A sweeper's side brush and its motor sit on a flat steel carrier plate, which hangs on two links, one above the other. Two of these parts stand upright on the plate, 42 apart, and take the links' front pins.

Datum: the lower pin's axis.
- The upper pin is 75 straight above it.
- The carrier plate's top is 19 below it and ends 18 behind it.
- Between the two parts the plate has a window, which reaches 1 under each of them and ends 3 behind the pin. From 5 behind the pin rearward, the plate's sides are flush with the parts' outsides.
- The links run outside the two parts, 1.4 from them.
- The lift actuator's eye, 41.6 wide, hangs on the lower pin between the two parts. When the brush rides up over a bump, the eye dips through the window, and 4 above the plate it reaches 3.5 behind the pin.
- Each pin turns in a flanged plain bush, 16 outside, 22 over the flange, pressed into the part.
- The motor's square gearhead ends 28 ahead of the pins.
- Worst load on one part, with the brush caught at its front edge while being lifted: up to 1.3 kN at each pin, in roughly opposite directions and up to 35 degrees from level.
- Wet, gritty surroundings.
- 800 a year.

Two holes at a fixed distance above a welded foot call for a flat plate, so I laser-cut it from 4 mm S235 and weld it to the carrier. The pin holes are reamed to 16 for the bushes, because the links only move freely if both lugs agree.

The load bends the lug in its own plane. At the lower pin the moment is at most 1.3 kN × 75 = 98 N m. The section there is about 37.6 deep with a 16 hole in it, some 870 mm³, which gives about 113 MPa: half of yield.

The weld at the foot takes the same moment. The window leaves no room for a fillet inside the front 23, and at the rear a bead on the outside would foul the link. So a 4 mm fillet runs outside along the front 23 and inside along the rear 13, starting 2 behind the window to stay clear of the actuator's eye. Its throat of 2.8 gives 2.8 × 38² / 6 = 674 mm³, or 656 with that gap of 2 taken out, and about 149 MPa, against some 208 MPa allowed for a fillet in S235.

The top is rounded at 18 about the upper pin, leaving 10 of metal round the hole. The foot is 38 long. It ends flush with the carrier's rear edge and stays 8 behind the gearhead. After welding it is powder-coated, with the bores masked.

The part in FreeCAD (millimetres):

```python
"""Carrier lug. y runs rearward and z up; the lower pin's axis is at y = 123, z = 259, and x = 0 is the middle of the thickness."""

import FreeCAD as App
import Part
from FreeCAD import Vector

PLATE = 4
CARRIER_Z = 236
LINK_FRONT = (123, 259)
LINK_STEP = 75
SLEEVE_D = 14


def holes(d, points):
    return [Part.makeCylinder(d / 2, PLATE + 2, Vector(-PLATE / 2 - 1, y, z), Vector(1, 0, 0)) for y, z in points]


FRONT_PINS = [LINK_FRONT, (LINK_FRONT[0], LINK_FRONT[1] + LINK_STEP)]  # lower and upper

(y, z), foot = LINK_FRONT, CARRIER_Z + PLATE
x = -PLATE / 2
points = [
    Vector(x, y - 18, z + LINK_STEP),
    Vector(x, y - 20, foot),
    Vector(x, y + 18, foot),
    Vector(x, y + 18, z + LINK_STEP),
]
top = Part.Arc(points[-1], Vector(x, y, z + LINK_STEP + 18), points[0]).toShape()
outline = Part.Wire(Part.makePolygon(points).Edges + [top])
part = Part.Face(outline).extrude(Vector(PLATE, 0, 0))

result = part.cut(holes(SLEEVE_D + 2, FRONT_PINS))
Part.show(result)
```
